Four of these walls join the two deck plates of a 45 kg multirotor; 160 are needed a year. The plates lie 96 mm apart, and corner posts leave 248 mm between them. Measured from the middle of the wall's lower edge, each plate has M4 clearance holes 28 and 84 mm to either side, 5 mm inside the outer face; the upper plate stands out 2 mm beyond that face. A leg bracket 42 mm wide lies against the outside up to 20 mm above the lower edge, held by two M6 screws 14 mm either side of the middle and 6 mm up. A hard landing loads it with 400 N upwards, 69 mm out from the wall. On two of the walls it also holds an antenna boom, whose weight turns it downwards with up to 8 N m. The wall meets rain and salt spray, and its mass counts.

The landing brings 400 x 69 = 28 N m into the wall. The bracket's top edge lies over the lowest groove, so it pivots on the groove's lower edge, 13.5 mm above the screws, and each M6 pulls with about 1 kN. The boom turns the bracket the other way, about the wall's lower edge 6 mm below the screws, and pulls each with at most 0.7 kN. Under 1 mm of thread would carry such pulls, but to be tightened fully an M6 in aluminium wants about 1.5 diameters, 9 mm. The full 10 mm gives that, while most of the wall only has to close the side.

A plain 10 mm block of 6061-T6 would weigh 0.64 kg. I mill two pockets from the inside and leave a 1.8 mm skin. Between them stands a full-depth rib, 42 mm wide behind the bracket and 14 mm at the top, which carries the moment up to the upper plate. The rim is 9 mm deep round the M4 holes tapped into the edges and shrinks to a 3 mm lip away from them and from the middle rib. Four small lugs fill the space under the upper plate's overhang at its screws. The outside has four shallow grooves, 0.6 mm deep. Paint protects it from salt.

The model, in CadQuery:

```python
"""Side panel. x runs along the wall, y up, z outward, from the middle of the outer face, 48 mm above the lower edge."""

import cadquery as cq

PLATE_T = 3
WALL_HALF = 124
WALL_H = 96
PANEL_T, PANEL_SKIN, PANEL_RIM = 10, 1.8, 9
PANEL_LIP, PANEL_BOSS = 3, 5  # away from the screws and the middle the rim is only a lip
PANEL_SCREWS = (-84, -28, 28, 84)
PANEL_GROOVES, GROOVE_L, GROOVE_W, GROOVE_DEPTH = (-27, -9, 9, 27), 216, 3, 0.6
EAVE = 2  # the top plate stands out over the walls
BRACKET_W = 42
BRACKET_H = 23  # this and the screws' height count from the lower plate's underside, 3 mm below the wall
BRACKET_SCREW_Y, BRACKET_SCREW_Z = 14, 9  # low on the flange, for leverage against a landing
UP = (True, True, False)


def rounded(e):
    """The pocket's corners on the lip and beside the middle rib."""
    p = e.Center()
    return abs(p.y) > lip - 0.1 or (p.x < a - 0.1 and abs(p.y) > h - 0.1)


w, h, lip, ramp = WALL_HALF - PANEL_LIP, WALL_H / 2 - PANEL_RIM, WALL_H / 2 - PANEL_LIP, PANEL_RIM - PANEL_LIP
a, b, c = PANEL_SCREWS[2] + PANEL_BOSS, PANEL_SCREWS[3] - PANEL_BOSS, PANEL_SCREWS[3] + PANEL_BOSS
rim = [(a, h), (a + ramp, lip), (b - ramp, lip), (b, h), (c, h), (c + ramp, lip), (w, lip)]
screw_y, flange_top = (z - PLATE_T - WALL_H / 2 for z in (BRACKET_SCREW_Z, BRACKET_H))
edge = [(BRACKET_W / 2, flange_top), (BRACKET_W / 2, -h), *[(x, -y) for x, y in rim], *rim[::-1], (7, h)]

part = cq.Workplane("XY", origin=(0, 0, -PANEL_T)).box(2 * WALL_HALF - 0.2, WALL_H, PANEL_T, centered=UP)
lugs = (
    cq.Workplane("XY")
    .pushPoints([(x, WALL_H / 2 - 2.5) for x in PANEL_SCREWS])
    .box(14, 5, EAVE, centered=UP)
)
part = part.union(lugs)  # lugs under the top plate's edge

# the rib between the pockets takes the leg's and the boom's moment up to the top plate
pocket = (
    cq.Workplane("XY", origin=(0, 0, -PANEL_T))
    .polyline(edge)
    .close()
    .extrude(PANEL_T - PANEL_SKIN)
    .edges("|Z")
    .filter(rounded)
    .fillet(6.5)
)
part = part.cut(pocket).cut(pocket.mirror("YZ"))

grooves = (
    cq.Workplane("XY")
    .pushPoints([(0, y) for y in PANEL_GROOVES])
    .slot2D(GROOVE_L, GROOVE_W)
    .extrude(-GROOVE_DEPTH)
)
part = part.cut(grooves)

bracket_holes = (
    cq.Workplane("XY")
    .pushPoints([(x, screw_y) for x in (-BRACKET_SCREW_Y, BRACKET_SCREW_Y)])
    .circle(6 / 2)
    .extrude(-PANEL_T)
)
part = part.cut(bracket_holes)  # tapped M6

rim_holes = (
    cq.Workplane("XZ", origin=(0, WALL_H / 2, -PANEL_T / 2))
    .pushPoints([(x, 0) for x in PANEL_SCREWS])
    .circle(4 / 2)
    .extrude(PANEL_RIM)
)
part = part.cut(rim_holes).cut(rim_holes.mirror("XZ"))  # tapped M4

result = part
```
